- Part: the cap of a felt pen that also serves as a toy's leg. A child of seven pulls it off and pushes it on.
- Datum: the cap's outer tip, z = 0, on the pen's axis.
- Nib: 2 mm thick, its point at z 2.5.
- Pen nose: a smooth land, 4.0 mm across at z 7.5, widening 3° a side up to z 10.
- Pen body: 6.4 mm at z 17, then a 7.4 mm neck from z 22.5 to 29. Two lugs on the neck, 2.5 mm wide, measure 8.07 mm across at z 27.4.
- Stop: a 9.0 mm flange at z 29.
- The nib must not dry out, yet a swallowed cap must let air through (ISO 11540).
- With caps on, four of them carry the 145 g toy.
- Quantity: 80,000 a year.

Sealing the nib and letting a child breathe pull against each other, so the cap is two things in one PP moulding: a sleeve open at both ends, and inside it a closed cup on three webs.

The cup's lip is 4.10 mm across where the nose measures 4.18, so the nose stretches it by 0.08 mm and seals. Its wall is 0.75 mm. Air passes round the cup and out through a 6.3 mm hole in the tip, in which the cup's 4 mm end stands; the narrowest ring is about 14 mm².

A ring 0.2 mm high sits 1 mm inside the mouth and clicks over the two lugs. With only two lugs the lip goes oval instead of stretching all round, which keeps the pull low. The mouth stops on the flange.

The cap is 29 mm long with a 10 mm collar to grip. The ring is low enough to strip off the core and the rest draws along the axis, so the mould needs no slides.

The part in CadQuery (millimetres):

```python
"""Pen cap. A sleeve that is open at both ends, and in it, on three webs, a closed cup."""

import math
import cadquery as cq

PRESS = 0.08  # interference on the diameter between the cup's lip and the pen's nose
TAPER = 0.8  # of the sleeve's bore and of the collar, in degrees a side, so that they draw
LEAD_IN = 0.3
DRAFT = 0.5  # of the webs and the cup
SHUT_OFF = 3  # draft of the hole in the tip
PEN_D = 8.2
NOSE_Z = 7.5
NOSE_D = 4
NOSE_TAPER = 3
SHOULDER_Z = 22.5
CAP_L, CAP_COLLAR_D, CAP_D, CAP_TIP_D = 29, 10, 9.6, 9.1
CAP_BEAD, CAP_BEAD_Z, CAP_RAMP = 0.2, 28, 0.8  # a ring inside the cap's lip
CUP_TOP, CUP_WALL, CUP_WAIST_Z, CUP_STEP, CUP_TIP_D, CUP_WEBS = 9.5, 0.75, 5, 0.5, 4, 3  # the inner cup that keeps the nib wet
CAP_VENT_D = 6.3  # ISO 11540: 14 mm2 of airway run from the cap's mouth past the cup and out through this hole in its tip


def lean(height, degrees):
    return height * math.tan(math.radians(degrees))


def turned(*outline):
    """A solid of revolution about z from (radius, z) corners."""
    return cq.Workplane("XZ").polyline(outline).close().revolve(360, (0, 0, 0), (0, 1, 0))


def snap_seat(r, top, foot, ring_z, ring, ramp):
    """Corners of a tapered seat, going up to radius r at top, with a snap ring or its groove at ring_z."""
    wall = lambda z, out=0: (r - lean(top - z, TAPER) + out, z)
    return [wall(foot), wall(ring_z - ramp), wall(ring_z, ring), *[wall(z) for z in sorted({min(ring_z + ramp, top), top})]]


CAP_SEAT = snap_seat(PEN_D / 2, CAP_L, CAP_TIP_D / 2, CAP_BEAD_Z, -CAP_BEAD, CAP_RAMP)
CUP_SEAL = (NOSE_D / 2 + lean(CUP_TOP - LEAD_IN - NOSE_Z, NOSE_TAPER) - PRESS / 2, CUP_TOP - LEAD_IN)  # the cup's lip, which the nose stretches
CUP_WAIST = (CUP_SEAL[0] + CUP_WALL + 0.05, CUP_WAIST_Z)


def cap_vent():
    """The ring of air in the cap's tip, between the dome and the cup's cone."""
    waist, z = CUP_WAIST
    return turned((CUP_TIP_D / 2, 0), (CAP_VENT_D / 2, 0), (CAP_VENT_D / 2 - lean(z, SHUT_OFF), z), (waist - CUP_STEP, z))


tip, (bore, _) = CAP_TIP_D / 2, CAP_SEAT[0]
collar_foot = CAP_COLLAR_D / 2 - lean(CAP_L - SHOULDER_Z, TAPER)
(seal, seal_z), (waist, _) = CUP_SEAL, CUP_WAIST
diagonal = math.sqrt(0.5)

cap = (
    cq.Workplane("XZ")
    .polyline([(tip, tip), (CAP_D / 2, SHOULDER_Z - 0.2), (collar_foot, SHOULDER_Z), (CAP_COLLAR_D / 2, CAP_L), *CAP_SEAT[::-1]])
    .threePointArc((bore * diagonal, tip - bore * diagonal), (0, tip - bore))
    .lineTo(0, 0)
    .threePointArc((tip * diagonal, tip - tip * diagonal), (tip, tip))
    .close()
    .revolve(360, (0, 0, 0), (0, 1, 0))
)

web = (
    cq.Workplane("XY")
    .center((waist + tip) / 2 - 0.4, 0)
    .rect(tip - waist, CUP_WALL + 0.15)
    .extrude(seal_z - 2, taper=DRAFT)
    .intersect(turned((0, tip - bore), (waist - 0.5, tip - bore), (tip - 0.4, tip - 1), (tip - 0.4, CUP_TOP), (0, CUP_TOP)))
)
for turn in range(0, 360, 360 // CUP_WEBS):
    cap = cap.union(web.rotate((0, 0, 0), (0, 0, 1), turn))

cup = turned((0, CUP_WALL / 2), (CUP_TIP_D / 4, CUP_WALL / 2), (waist, CUP_WALL), (waist - lean(CUP_TOP, DRAFT), CUP_TOP), (0, CUP_TOP))
hollow = turned(
    (0, 1), (CUP_TIP_D / 2 - CUP_WALL, 1), (seal - CUP_STEP, CUP_WAIST_Z + CUP_STEP), (seal - lean(seal_z - CUP_WAIST_Z, DRAFT), CUP_WAIST_Z + 1), CUP_SEAL,
    (seal + 0.15, CUP_TOP), (0, CUP_TOP),
)

result = cap.union(cup).cut(hollow).cut(cap_vent())
```
